Please design the outer half of one runway beam for an overhead gantry robot. The closed beam is a box 150 wide, 300 high and 3,840 mm long. Your half meets the inner half on the box's middle plane and is welded to it; the inner half will copy your wall thickness.

Measure from the joint end, which is on the right seen from outside, and from mid-height. Legs support the beam at 0 and 3,640, and 10.4 kN rolls along it. Sag must stay under 1 mm.

- Splice: six M12, at 40 and 105, heights −52, 0 and 52.
- Cable-tray brackets: M10 pairs 100 apart, centred at 660, 1,980 and 3,260, height −28.
- Two hollow sections, 200 x 100 with 10 mm corners, cross the beam at 1,650 and 2,225, height 0.

Threaded backing plates for the screws are welded inside before the box is closed. It works indoors in coolant mist. We need 20 a year.

The backing plates decide the form: those for the brackets can only be welded in while the beam is open. So this half is a channel, laser-cut from 8 mm S235 and bent, with a 300 mm web and flanges reaching 75 mm to the seam. The inside bend radius is 10 mm.

With an equal inner half the box has a second moment of area of about 7.7e7 mm⁴. The load at mid-span then sags it 10,400 x 3,640³ / (48 x 210,000 x 7.7e7) = 0.6 mm.

All openings are cut in the flat sheet. The splice holes are 13.5 mm and the bracket holes 11 mm, which leaves the screws some play. The two windows are 203 x 102 mm with 8 mm corners. Only 0.2 mm a side over the nominal hollow section would be too tight: hollow sections may be 0.8% oversize, 201.6 x 100.8 mm, with corners as sharp as 8 mm, and then wouldn't go in. These windows leave that largest section 1.4 mm of play in width and 1.2 mm in height, for any mismatch between the halves. The inner half's designer is asked for the same windows. Walls may bulge as well, so measure each section across its middle and set aside any over 202.5 x 101.5 mm. The sections then slide in and can be welded round; one of nominal size, centred, leaves the weld a gap of 1.5 mm at each side and 1 mm above and below. The middle bracket's holes fall in the 372 mm of whole web between the windows.

CAD program (CadQuery, mm):

```python
"""Far tray runway shell."""

import cadquery as cq

HEAD_Z, HEAD_T, PAD_T = 3165, 20, 25
RUNWAY_L, RUNWAY_W, RUNWAY_H, RUNWAY_T, RUNWAY_R = 3840, 150, 300, 8, 10
RUNWAY_Z = HEAD_Z + HEAD_T + PAD_T
RUNWAY_MID = RUNWAY_Z + RUNWAY_H / 2
WINDOW = (200, 100)
WINDOW_AT = (1650, 2225)
WINDOW_R = 8
LINER_PLAY = (3, 2)  # hollow sections may be 1.6 and 0.8 oversize; the rest lets them slide in
SPLICE_Y = (40, 105)
SPLICE_Z = (-52, 0, 52)
X_BRACKETS = (-3530, -1980, -660, 660, 1980, 3260)
X_TRAY_Z = 3347
ARM_H = 30
ARM_BOLTS = 100
CLEAR = {4: 4.5, 5: 5.5, 6: 6.6, 8: 9, 10: 11, 12: 13.5, 16: 17.5, 20: 24}


def bar(width, depth, r):
    """A bar along x, standing on z = 0, with its two lower edges rounded."""
    return (
        cq.Workplane("XY")
        .box(RUNWAY_L, width, depth, centered=(False, True, False))
        .edges("|X and <Z")
        .fillet(r)
    )


def channel(width, depth, t, r):
    """A bent channel along x: its web lies on z = 0."""
    return bar(width, depth, r + t).cut(bar(width - 2 * t, depth - t, r).translate((0, 0, t)))


def bore(d, depth, points):
    """Tools for round holes through the web."""
    return cq.Workplane("XY").pushPoints(points).circle(d / 2).extrude(depth)


SPLICE_BOLTS = [(y, z) for y in SPLICE_Y for z in SPLICE_Z]
X_TRAY_DROP = RUNWAY_MID - X_TRAY_Z + ARM_H / 2
brackets = X_BRACKETS[3:]
drop = -X_TRAY_DROP

windows = (
    cq.Workplane("XY")
    .pushPoints([(y, 0) for y in WINDOW_AT])
    .rect(WINDOW[0] + LINER_PLAY[0], WINDOW[1] + LINER_PLAY[1])
    .extrude(RUNWAY_T)
    .edges("|Z")
    .fillet(WINDOW_R)
)

result = (
    channel(RUNWAY_H, RUNWAY_W / 2, RUNWAY_T, RUNWAY_R)
    .cut(windows)
    .cut(bore(CLEAR[12], RUNWAY_T, SPLICE_BOLTS))
    .cut(bore(CLEAR[10], RUNWAY_T, [(y + s * ARM_BOLTS / 2, drop) for y in brackets for s in (-1, 1)]))
)
```
